- Two of these wheels mesh side by side and pass a drive 1:1 between parallel shafts, 112.5 mm apart, in a robot's hand.
- Datum: z = 0 at the bearing's outer end face, z outward.
- The bearing's inner ring may be touched up to 24 mm diameter.
- Screw heads on the bearing housing rise to z = 5, out to 38 mm radius.
- The shaft has a 20.014 mm ground seat up to z = 6, and a 20 mm involute spline (module 0.5, 38 teeth, pressure angle 20 degrees, not DIN 5480's 30) from z = 13. A circlip sits at z = 22.
- Room: wall at 63 mm radius, cover at z = 26.
- 60 N m at starts, 2,340 rpm, greased.
- Make 3,000 a year.

Equal wheels at 112.5 mm spacing need a 112.5 mm pitch diameter: 45 teeth of module 2.5. The tips reach 58.75 mm radius, 4.25 mm inside the wall.

The toothed rim sits at z = 8 to 22, behind a slim 36 mm hub. That carries the teeth over the screw heads with 3 mm to spare and leaves 4 mm to the cover. Tooth force is 60 / 0.05625 = 1,070 N. On a 14 mm face this is light bending, so wear decides, and case-hardened 16MnCr5 suits it.

The bore has two tasks. A ground plain land, 20.054 mm over the first 8 mm, centres the wheel with a free sliding fit. The broached spline behind it takes the torque. Nothing is pressed, so the wheel comes off once the circlip is out.

The hub's first millimetre is only 23.6 mm across and touches just the inner ring. Turning, broaching and hobbing come before hardening.

The model, in build123d:

```python
"""Cross wheel."""

import math
from collections import namedtuple
from functools import cache
from build123d import *

Z = Vector(0, 0, 1)
Drilling = namedtuple("Drilling", "at d depth kind pitch", defaults=(0,))  # at: the mouth; kind: clear, flat, sink (to the drill's point), tap, tap through, ream, slot (along x)
Bearing = namedtuple("Bearing", "bore outside width")
Spur = namedtuple("Spur", "module teeth start end hub length bore key spline", defaults=(None, None))  # spline: from, to in the bore
Spline = namedtuple("Spline", "module teeth tips neck run_out")  # the hob runs out in a neck


def up(z, spin=0):
    return Pos(0, 0, z) * Rot(0, 0, spin)


SPLINES = {20: Spline(0.5, 38, 19.8, 17.6, 7), **{d: Spline(1, d - 2, d - 0.4, d - 4.7, 10) for d in (24, 40, 50)}}  # involute, after DIN 5480, with the gear hob's tooth
TOOTH_LEAD = 2.5
B6804 = Bearing(20, 32, 7)
B6807 = Bearing(35, 47, 7)
B6810 = Bearing(50, 65, 7)
B6811 = Bearing(55, 72, 9)
B6812 = Bearing(60, 78, 10)
B6816 = Bearing(80, 100, 10)
SLIDE = 0.04
BACKLASH = 0.05
SEATED = 0.006
SNUG = 0.014
TIGHT = 0.02
POINT = 0.3  # length of a drill's point, in diameters
FLOOR = Location()
TWIST_WHEEL, TWIST_WHEEL_Z = Spur(2, 64, 0, 14, 38, 44, 24, spline=(18, 44)), 113
BEND_WHEEL, BEND_WHEEL_Z = Spur(2, 69, 0, 14, 59, 67, 40, spline=(38, 67)), 138
ROLL_WHEEL, ROLL_WHEEL_Z = Spur(2, 74, 0, 14, 85, 75, 50, spline=(47, 75)), 160
ROLL_JOURNALS, BEND_JOURNALS, TWIST_JOURNAL = (17, 64), (ROLL_WHEEL_Z - BEND_WHEEL_Z, 60), TWIST_WHEEL.length - B6807.width  # where they sit on the hubs
CROSS_WHEEL = Spur(2.5, 45, 8, 22, 36, 22, 20, spline=(8, 22))
SLOT_FLOAT = 1


def outline(corners):
    """A polygon; a third number rounds its corner."""
    area = sum(a[0] * b[1] - a[1] * b[0] for a, b in zip(corners, [*corners[1:], corners[0]]))
    with BuildSketch() as sketch:
        Polygon(*[corner[:2] for corner in corners[::1 if area > 0 else -1]], align=None)
        for x, y, radius in (corner for corner in corners if len(corner) == 3):
            fillet(sketch.vertices().sort_by_distance((x, y, 0))[0], radius)
    return sketch.face()


def turned(profile, at=FLOOR, mode=Mode.ADD):
    """Revolves a profile of (radius, z) about the z axis of a place."""
    return revolve(at * Plane.XZ.location * outline(profile), at.z_axis, mode=mode)


def block(face, start, end, at=FLOOR, taper=0, edge=0, foot=0, mode=Mode.ADD):
    """Extrudes a face along the z axis of a place; edge and foot round its far and near rims."""
    with BuildPart() as part:
        extrude(face, abs(end - start), dir=Z, taper=taper)
        for radius, rim in ((edge, -1), (foot, 0)):
            if radius:
                fillet(part.faces().sort_by(Axis.Z)[rim].edges(), radius)
    solid = part.part if end > start else part.part.mirror(Plane.XY)
    return add(at * up(start) * solid, mode=mode)


def drill_size(hole):
    return round(hole.d - hole.pitch + 0.01, 1) if hole.kind != "ream" else hole.d - (0.2 if hole.d <= 13 else 0.5)


def drill_depth(hole):
    """How deep the full diameter of the drill goes."""
    return hole.depth + {"tap": 2 * hole.pitch, "ream": 1, "flat": 0, "sink": 0}.get(hole.kind, 0.5)


@cache
def hole_shape(d, depth, kind, pitch):
    hole = Drilling(None, d, depth, kind, pitch)
    core, deep = drill_size(hole), drill_depth(hole)
    point = [(core / 2, -deep), (0, -deep - POINT * core)]
    end = {"tap": [(d / 2, -depth), (core / 2, -depth), *point], "ream": [(d / 2, -deep), *point], "sink": point}.get(kind, [(d / 2, -deep), (0, -deep)])
    with BuildPart() as part:
        if kind == "slot":
            with BuildSketch(Plane.XY.offset(-depth)):
                SlotCenterToCenter(2 * SLOT_FLOAT, d)
            extrude(amount=deep)
        else:
            turned([(0, 0.5), (d / 2, 0.5), *end])
    return part.solid()


def drill(holes, frame=FLOOR):
    """Cuts holes, given in the product's frame, into a piece that stands at frame."""
    for flat in (True, False):
        tools = [frame.inverse() * hole.at * hole_shape(*hole[1:]) for hole in holes if (hole.kind == "flat") == flat]
        if tools:
            add(tools, mode=Mode.SUBTRACT)


Round = namedtuple("Round", "outer inner")  # two runs of (radius, z), both with z rising


def stepped(steps, side=1, edge=0.5):
    """A run through steps of (diameter, from, to), with its free edges chamfered; side is -1 in a bore."""
    run = []
    for k, (d, start, end) in enumerate(steps):
        r = d / 2
        first, last = (min(edge, side * (d - steps[n][0]) / 2) if 0 <= n < len(steps) else edge for n in (k - 1, k + 1))
        run += [(r - side * first, start), (r, start + first)] if first > 0.1 and d else [(r, start)]
        run += [(r, end - last), (r - side * last, end)] if last > 0.1 and d else [(r, end)]
    return [point for k, point in enumerate(run) if k == 0 or math.dist(point, run[k - 1]) > 1e-6]


def round_piece(shape, holes=(), frame=FLOOR):
    inner = shape.inner or [(0, shape.outer[0][1]), (0, shape.outer[-1][1])]
    with BuildPart() as part:
        turned([*shape.outer, *reversed(inner)], up(0, 7))
        drill(holes, frame)
    return part.part


def half_tooth(module, teeth, r, backlash=BACKLASH):
    """Half the angle that a 20 degree involute tooth spans at a radius."""
    pitch_r, pressure = module * teeth / 2, math.radians(20)
    roll = math.acos(min(pitch_r * math.cos(pressure) / r, 1))
    return (math.pi * module / 2 - backlash) / (2 * pitch_r) + math.tan(pressure) - pressure - math.tan(roll) + roll


def toothed_face(module, teeth, backlash=BACKLASH):
    pitch_r, step = module * teeth / 2, 2 * math.pi / teeth
    root, tip = pitch_r - 1.25 * module, pitch_r + module
    start = max(root, pitch_r * math.cos(math.radians(20)))

    def point(r, tooth, side):
        angle = tooth * step + side * half_tooth(module, teeth, r, backlash)
        return Vector(r * math.cos(angle), r * math.sin(angle))

    edges = []
    for k in range(teeth):
        for side in (-1, 1):
            edges.append(Edge.make_three_point_arc(*(point(r, k, side) for r in (start, (start + tip) / 2, tip))))
            if start > root:
                edges.append(Edge.make_line(point(root, k, side), point(start, k, side)))
        edges += [Edge.make_line(point(tip, k, -1), point(tip, k, 1)), Edge.make_line(point(root, k, 1), point(root, k + 1, -1))]
    return Face(Wire(edges))


def spline_bore(d):
    return d - 4 * SPLINES[d].module


def spline_face(d, play=0):
    return toothed_face(SPLINES[d].module, SPLINES[d].teeth, play)


def hub_spline(d, start, end):
    block(spline_face(d), start, end, mode=Mode.SUBTRACT)


def hub_keyway(bore, key, start, end):
    block(outline([(0, -key.width / 2), (bore / 2 + key.hub, -key.width / 2), (bore / 2 + key.hub, key.width / 2), (0, key.width / 2)]), start, end, mode=Mode.SUBTRACT)


def spur_blank(gear, over=0):
    rim = [(gear.hub, 0, gear.start), (gear.module * (gear.teeth + 2) + over, gear.start, gear.end), (gear.hub, gear.end, gear.length)]
    bore = [(gear.bore, 0, gear.length)]
    spline = gear.spline and (spline_bore(gear.bore), *gear.spline)
    if gear is CROSS_WHEEL:
        rim[:1] = [(23.6, 0, 1), (gear.hub, 1, gear.start)]  # the nose bears on an inner ring
        bore = [(gear.bore + SNUG + SLIDE, 0, gear.spline[0]), spline]  # a plain land centres it
    if gear is TWIST_WHEEL:
        rim[2:] = [(gear.hub, gear.end, TWIST_JOURNAL), (B6807.bore + SNUG, TWIST_JOURNAL, gear.length)]
        bore = [(B6804.outside - SEATED, 0, B6804.width), (28.5, B6804.width, gear.spline[0]), spline]
    if gear is BEND_WHEEL:
        (rear, front), floor = BEND_JOURNALS, TWIST_WHEEL_Z + TWIST_WHEEL.length - BEND_WHEEL_Z
        rim[2:] = [(gear.hub, gear.end, rear), (B6811.bore + SNUG, rear, rear + B6811.width), (B6811.bore - 1.5, rear + B6811.width, front), (B6810.bore + SNUG, front, gear.length)]
        bore = [(B6807.outside + 2, 0, floor - 8), (B6807.outside - SEATED, floor - 8, floor), (gear.bore + 3, floor, gear.spline[0]), spline]
    if gear is ROLL_WHEEL:
        (rear, front), inner, waist = ROLL_JOURNALS, BEND_JOURNALS[1] - BEND_JOURNALS[0] - 1, gear.spline[0] + 6
        rim[2:] = [(gear.hub, gear.end, rear), (B6816.bore + SNUG, rear, rear + B6816.width), (B6816.bore - 2, rear + B6816.width, waist), (65, waist, front), (B6812.bore + SNUG, front, gear.length)]
        bore = [(B6811.outside - SEATED, 0, B6811.width), (67, B6811.width, inner), (B6810.outside - TIGHT, inner, gear.spline[0]), spline]
    inside = stepped(bore, -1)
    if gear in (TWIST_WHEEL, BEND_WHEEL, ROLL_WHEEL):
        inside[-2:] = [(spline[0] / 2, gear.length - TOOTH_LEAD), (spline[0] / 2 + TOOTH_LEAD, gear.length)]
    return Round(stepped([step for step in rim if step[2] > step[1]], edge=0.3), inside)


gear = CROSS_WHEEL
holes = ()
frame = FLOOR

with BuildPart() as part:
    block(toothed_face(gear.module, gear.teeth), -1, gear.length + 1)
    add(round_piece(spur_blank(gear, 2)), mode=Mode.INTERSECT)
    if gear.key:
        hub_keyway(gear.bore, gear.key, -1, gear.length + 1)
    if gear.spline:
        hub_spline(gear.bore, *gear.spline)
    drill(holes, frame)

result = part.part
```
